- Stiffens one of two toes that reach forward and outward from the foot of a machine column; 300 a year.
- The toe is part of a 6 mm steel base plate (yield 235 MPa), about 40 mm wide where it leaves the column and 37 mm wide halfway out.
- Datum: the column's front face, 90 mm off the centre line, at the plate's top. The toe's rubber foot is 115 mm from there, outward at about 35 degrees from straight ahead.
- The foot pushes up with 1,000 N when somebody steps on the machine.
- A moving frame swings past, beginning 45 mm in front of the column's face. Its underside is 26 mm above the plate at 90 mm off the centre line and 32 mm at 120 mm. Keep 25 mm away from it.
- Indoor use, wiped with disinfectant.

At the column the foot's push makes 1,000 × 115 = 115 N m. The 6 mm plate alone would see about 480 MPa there, so it needs height, and a rib gives that with little metal.

The gusset is a 4 mm laser-cut plate of S700MC (yield 700 MPa), welded upright on the toe, at 40 degrees from straight ahead, and powder-coated with the base. It is 20 mm high at the root, which would bring the stress there down to about 170 MPa if the column held its end. But at a mean 83 MPa over 4 × 20 mm that end would push with about 6,600 N, and the column's face is 1.5 mm sheet, which gives way under far less, even with the end welded to it. So the gusset is held by the toe alone, and the plate keeps its 480 MPa at the column.

The swinging frame sets the rest. The top edge runs level for 8 mm and then slopes down to 5 mm at the tip, 48 mm out, and that keeps the 25 mm distance. The two upper corners are rounded to 4 mm, so a cleaning hand meets no point.

Beyond the tip the plate works alone: 1,000 × 67 = 67 N m, or about 300 MPa at its surface. In S235 that is over yield too and makes a second weak spot, because a longer rib of this height would come too near the frame. The gusset's slope is no better: 40 mm out it is 8 mm high, and 1,000 × 75 = 75 N m puts about 340 MPa on its upper edge.

So a toe of S235 yields under the 1,000 N, with about twice the stress that this steel bears. That is why the gusset is of S700MC, and the base plate's designer is asked for the same steel, still 6 mm thick. The plate's 480 MPa at the column then leaves about 30% in hand, and the 340 MPa on the gusset's edge about half. The gusset doesn't lower the stress at the column; it makes the toe bend less. If the plate stays S235, the toe still yields, whatever the gusset is made of. Both are welded with little heat, because too much softens S700MC.

CAD program (FreeCAD, mm):

```python
"""Gusset, drawn lying on its side: x runs out along the toe from the column's face, y up from the plate's top, z through the thickness."""

import FreeCAD as App
import Part
from FreeCAD import Vector

GUSSET_LONG = 48
GUSSET_HIGH = 20
PLATE = 4  # thickness; S700MC, as the sloping edge sees about 340 MPa


def nearest(shape, *points):
    return [min(shape.Edges, key=lambda e: e.CenterOfMass.distanceToPoint(Vector(*p, PLATE / 2))) for p in points]


side = Part.makePolygon([
    Vector(0, 0, 0),
    Vector(GUSSET_LONG, 0, 0),
    Vector(GUSSET_LONG, 5, 0),
    Vector(8, GUSSET_HIGH, 0),
    Vector(0, GUSSET_HIGH, 0),
    Vector(0, 0, 0),
])
gusset = Part.Face(side).extrude(Vector(0, 0, PLATE))
gusset = gusset.makeFillet(4, nearest(gusset, (GUSSET_LONG, 5), (8, GUSSET_HIGH)))

result = gusset
Part.show(result)
```
